When a user lifts the handle of this two-wheeled guide cane too far, its nose dips, and something must touch the pavement before the front electronics box does. That is this part's job: a skid, not a stand. Taking the axle as datum, it mounts on the front face of a slotted rail 80 mm ahead and 8 mm up, with two M4 screws 20 mm apart across the cane. The wheels have a radius of 115 mm. The box's lowest front corner is 128 mm ahead and 47 mm up. Touch the floor at 25 to 30 degrees nose down. A plastic tip, made to suit, is glued over the end and adds 5 mm. Expect 60 N upward from the floor and 30 N of drag. We build three a year.

I make it from one strip of 5052-H32, 4.76 mm thick, laser-cut and bent once. Three pieces don't justify more than that.

A 34 mm wide head spans the two screws on the rail. Below it a 14 mm wide leg bends 30° forward and runs on for 67 mm. With its tip it meets the floor at about 26° nose down. The box's corner would touch only near 78°, so the skid comes first by a wide margin.

The bend angle follows from that contact. With the body 26° nose down, a leg bent 30° forward stands within 4° of upright, so the 60 N mostly compresses it. What bends it is drag: 30 N × 77 mm = 2,310 N mm over 14 × 4.76² / 6 = 53 mm³ gives 44 MPa, far below the sheet's yield. The arm is painted white.

CAD program (build123d, mm):

```python
"""Rest arm. A skid that meets the floor before the interface box when the stick is raised; it is no stand. x runs down it and z points forward; the origin is on the rail's front face, mid-width where the bend starts, 80 mm ahead of the axle and 3 mm below it."""

import math
from build123d import *

CLEAR = {2: 2.2, 2.5: 2.7, 3: 3.4, 4: 4.5, 5: 5.5, 6: 6.6}
HEAVY = 4.76
LOWER_Z = 8
ARM_W = 14
ARM_HEAD = 34
ARM_SCREW_Y = 10
ARM_BEND_Z = -3
ARM_ANGLE = 30
ARM_L = 67
CUT = Mode.SUBTRACT


def polar(r, angle):
    return r * math.cos(math.radians(angle)), r * math.sin(math.radians(angle))


def flange_plane(t, angle=90):
    """Sheet that lies on z = 0 bends up at x = 0; this is the outer face of its flange, with x running on from the bend."""
    x, z = polar(2 * t, angle - 90)
    along = polar(1, angle)
    return Plane(origin=(x, 0, 2 * t + z), x_dir=(along[0], 0, along[1]), z_dir=(-along[1], 0, along[0]))


def bend(t, y0, y1, angle=90):
    with BuildSketch(Plane.YZ) as edge:
        with Locations((y0, 0)):
            Rectangle(y1 - y0, t, align=Align.MIN)
    return Solid.revolve(edge.sketch.face(), angle, Axis((0, 0, 2 * t), (0, -1, 0)))


screws = ARM_BEND_Z - LOWER_Z
with BuildPart() as arm:
    with BuildSketch() as head:
        Rectangle(-screws, ARM_W, align=(Align.MAX, Align.CENTER))
        with Locations((screws, 0)):
            RectangleRounded(14, ARM_HEAD, 3)
        with Locations((screws, -ARM_SCREW_Y), (screws, ARM_SCREW_Y)):
            Circle(CLEAR[4] / 2, mode=CUT)
    extrude(amount=HEAVY)
    add(bend(HEAVY, -ARM_W / 2, ARM_W / 2, ARM_ANGLE))
    with BuildSketch(flange_plane(HEAVY, ARM_ANGLE)) as leg:
        Rectangle(ARM_L, ARM_W, align=(Align.MIN, Align.CENTER))
        fillet(leg.vertices().group_by(Axis.X)[-1], 1.5)
    extrude(amount=HEAVY)

result = arm.part
```
